When a toy quadcopter lands tilted, something under each rotor pod must touch the ground before the pod does. Measured from the rotor axis and the body's seam, with x outward along the arm, the pod offers two blind sockets of 3.7 x 2.3 mm, long side along x, centred at x = 5.3, y = ±7.9, with their mouths at z = -9.6 and floors at z = -6.8. The pod is ABS, and midway between the sockets its underside rises from z = -8.2 at x = 7.1 to z = -7.6 at x = 9.3. The part should reach 20 to 30 mm below the seam, stay under the pod's 13 mm radius, and leave the air holes within 6.5 mm of the axis open. A hard landing puts 7.5 N on it in any direction, and 400,000 are needed a year.

An open loop takes the load on two roots and leaves the air free, so I make a frame 18 mm wide that reaches to z = -25. Its sole and uprights are 2.2 mm thick and it bends round in plan, which keeps it within 11.5 mm of the axis. It is moulded in ABS lying on its side, so the windows draw without slides, and ABS can be cemented into the pod.

The worst load is sideways at the sole. At 15.4 mm below the sockets it makes 115 N·mm, shared by two roots. A plain 2.2 mm square bar would see about 33 MPa there. I deepen each upright toward the pod to 3.6 mm, which brings it to about 12 MPa, and let it enter the socket at that full section. A crossbar and a thin middle post divide the frame.

The part in CadQuery (millimetres):

```python
"""Loop foot."""

import cadquery as cq

FOOT_Z, FOOT_BAR_Z, FOOT_TOP, FOOT_HALF, FOOT_BAR, FOOT_CORNER = -25, -17.6, -9.6, 9, 2.2, 3.4
FOOT_CENTRE, FOOT_R = -9, 17.2
FOOT_ROOT, FOOT_ROOT_X, FOOT_ROOT_Y = 3.6, 5.3, FOOT_HALF - FOOT_BAR / 2  # the uprights deepen toward the pod
FOOT_TENON = 2.8
FOOT_FLOOR = FOOT_TOP + FOOT_TENON

inner = FOOT_HALF - FOOT_BAR
frame = (
    cq.Workplane("YZ")
    .center(0, (FOOT_Z + FOOT_TOP) / 2)
    .rect(2 * FOOT_HALF, FOOT_TOP - FOOT_Z)
    .extrude(12)
    .edges("|X")
    .edges("<Z")
    .fillet(FOOT_CORNER)
)
lower_height = FOOT_BAR_Z - FOOT_Z - FOOT_BAR - 0.8
lower_window = (
    cq.Workplane("YZ")
    .center(0, FOOT_Z + FOOT_BAR + lower_height / 2)
    .rect(2 * inner, lower_height)
    .extrude(12)
    .edges("|X")
    .fillet(1.3)
)
upper_windows = (
    cq.Workplane("YZ")
    .pushPoints([(side * (inner + 0.7) / 2, FOOT_BAR_Z + 0.8 + 12 / 2) for side in (-1, 1)])
    .rect(inner - 0.7, 12)
    .extrude(12)
    .edges("|X")
    .fillet(0.8)
)
post_tenon = cq.Workplane("YZ").center(0, FOOT_TOP + 1.2 / 2).rect(1.4, 1.2).extrude(12)
ring = (
    cq.Workplane("XY", origin=(FOOT_CENTRE, 0, FOOT_Z))
    .circle(FOOT_R + FOOT_BAR / 2)
    .circle(FOOT_R - FOOT_BAR / 2)
    .extrude(-FOOT_Z)
)
foot = frame.cut(lower_window).cut(upper_windows).union(post_tenon).intersect(ring)

# Each upright's gusset, which ends as its tenon
back, front = FOOT_ROOT_X - FOOT_ROOT / 2, FOOT_ROOT_X + FOOT_ROOT / 2
for y in (-FOOT_ROOT_Y, FOOT_ROOT_Y):
    gusset = (
        cq.Workplane("XZ", origin=(0, y, 0))
        .polyline([
            (front - 1.2, FOOT_Z + FOOT_CORNER),
            (front - 0.4, FOOT_Z + FOOT_CORNER),
            (front, FOOT_TOP),
            (front, FOOT_FLOOR),
            (back, FOOT_FLOOR),
            (back, FOOT_TOP - 1.5),
        ])
        .close()
        .extrude(FOOT_BAR / 2, both=True)
    )
    foot = foot.union(gusset)

result = foot.faces(">Z").edges().chamfer(0.3)
```
